A rectifier's main board stands beside an earthed aluminium wall, and something must keep the two apart electrically if a lead end or a loose strand bridges the gap.
- Gap from wall to board underside: 6.8 mm. Screw heads under the board stand 2.4 mm into it, some at 390 V.
- Board outline, y forward from the case's rear and z up from its underside: y 6 to 263, z 5 to 122.5, less the corner below z 19 and behind y 44. An earth stud with its lug sits in that corner at 37/11 and needs bare metal.
- Eleven round standoffs, 5.4 mm in diameter, rise from the wall at y/z 88.5/28, 50/9.5, 130/9.5, 223/9.5, 258.5/38.5, 106/56, 161/63, 258.5/100, 10.5/118, 110.5/118 and 174.5/118.
- IEC 62368-1, flame-retardant; warm air to about 60 °C.
- 20,000 a year, with no moulding tools.

Air alone leaves 4.4 mm between the live screw heads and the wall, and a stray strand could close that. A flat sheet on the wall covers it. I use flame-retardant polycarbonate, 0.5 mm thick, which is above the 0.4 mm the standard asks through solid insulation and still leaves 3.9 mm of air over the screw heads.

The outline repeats the board's, so everything live on it has film opposite, and the missing corner leaves the earth stud on bare metal. Corners have a 2 mm radius.

Each standoff passes a 6 mm hole. The 0.3 mm clearance all round lets the sheet drop over eleven of them at once and exposes little wall. A flat shape with round holes suits a steel-rule die, the cheapest tool for this volume.

CAD program (CadQuery, mm):

```python
"""Board insulator."""

import cadquery as cq

BOARD_FROM, BOARD_TO, BOARD_NOTCH = (6, 5), (263, 122.5), (44, 19)
EARTH_MOUNT = (88.5, 28)
MOUNTS = [EARTH_MOUNT, (50, 9.5), (130, 9.5), (223, 9.5), (258.5, 38.5), (106, 56), (161, 63), (258.5, 100),
          (10.5, 118), (110.5, 118), (174.5, 118)]
FILM = 0.5

(y0, z0), (y1, z1), (notch_y, notch_z) = BOARD_FROM, BOARD_TO, BOARD_NOTCH

film = (
    cq.Workplane("XY")
    .polyline([(notch_y, z0), (y1, z0), (y1, z1), (y0, z1), (y0, notch_z), (notch_y, notch_z)])
    .close()
    .extrude(FILM)
    .edges("|Z")
    .fillet(2)
)
mount_holes = cq.Workplane("XY").pushPoints(MOUNTS).circle(3).extrude(FILM)

result = film.cut(mount_holes)
```
